- A soft strip that presses reticles home in a closed pod. Two strips share the work, one on each rail of a moving holder.
- Groove in the rail: 3 mm wide, 2 mm deep, 117 mm long over its round ends. The strip must come out for renewal. Datum: the groove's middle, at the rail's face.
- To one side of the groove's middle, the rail's face is 5 mm wide.
- Six quartz reticles, 6.35 mm thick, meet the strip with their edges, spread over 51 mm each way from the middle.
- The holder stops with 1.7 to 2.2 mm between its face and the reticles.
- Wanted: about 0.5 N a reticle from each strip, over that whole range.
- Clean room; low outgassing, no marks on quartz. 200 a year.

A solid pad would turn half a millimetre of travel into a large change of force. A leaning lip bends instead, and stays gentle. The section is constant, so I cut the strip from extruded FKM profile and need no mould for it. The grade is 60 Shore A, carbon-filled and dissipative, so that it holds no charge against the reticles, and post-cured against outgassing.

The lip is 1.5 mm thick, leans by 30° to the face and stands 3.5 mm high. The reticles therefore bend it by 1.3 to 1.8 mm; half a newton each is my estimate, to be measured. Its tip stands 4.4 mm to the side, and the lip ends at 5.1 mm, about level with the rail's edge.

The foot is 3.4 mm wide in a 3 mm groove and holds by that squeeze alone. Both ends are mitred at 45°: the foot fills the groove's 117 mm, while the lip's crest is 106 mm long and still reaches past the outer reticles by about 2 mm. No square rubber corner is left to catch an edge. The groove's ends are round, though: at its floor, the corners of a foot with square ends would overlap the rail by up to 0.8 mm, against a squeeze of 0.2 mm along the sides. So 1 mm is snipped off each of these four corners, at 45° and straight down, before the strip goes in. That leaves an overlap of 0.3 mm at most, which the rubber takes up.

CAD program (CadQuery, mm):

```python
"""Cushion. An extruded rubber lip with mitred ends, drawn free. It presses each reticle, or mask, home in the pod"""

import math
import cadquery as cq

LIP_GRIP = 0.2  # the foot is so much a side wider than its groove
CUSHION_W = 3
CUSHION_DEEP = 2
CUSHION_L = 113
CUSHION_SNIP = 1  # off the foot's four corners, which would overlap the groove's round ends by up to 0.8
CUSHION_H, CUSHION_T, CUSHION_SLOPE, CUSHION_MITRE = 3.5, 1.5, 30, 45  # a mask bends the two lips by 1.3 to 1.8, with about 1 N


def cushion_section():
    """A foot under y = 0, and a lip that leans to +x."""
    half, slope = CUSHION_W / 2 + LIP_GRIP, math.radians(CUSHION_SLOPE)
    tip = CUSHION_H / math.tan(slope) - half
    return [(-half, 0), (-half, -CUSHION_DEEP), (half, -CUSHION_DEEP), (half, 0), (CUSHION_T / math.sin(slope) - half, 0),
            (tip + CUSHION_T * math.sin(slope), CUSHION_H - CUSHION_T * math.cos(slope)), (tip, CUSHION_H)]


# the side view, taller than the section, gives the mitred ends
reach = 2 * CUSHION_H
mitre = reach * math.tan(math.radians(CUSHION_MITRE))
side = (
    cq.Workplane("YZ")
    .polyline([(-reach, -CUSHION_L / 2 - mitre), (reach, -CUSHION_L / 2 + mitre),
               (reach, CUSHION_L / 2 - mitre), (-reach, CUSHION_L / 2 + mitre)])
    .close()
    .extrude(CUSHION_L, both=True)
)

# upright cuts through the foot's corners, at the groove's floor
snips = (
    cq.Workplane("XZ")
    .rect(CUSHION_W + 2 * LIP_GRIP, CUSHION_L + 2 * CUSHION_DEEP, forConstruction=True)
    .vertices()
    .polygon(4, 2 * CUSHION_SNIP)
    .extrude(reach)
)

cushion = (
    cq.Workplane("XY")
    .polyline(cushion_section())
    .close()
    .extrude(CUSHION_L, both=True)
    .intersect(side)
    .cut(snips)
)

result = cushion
```
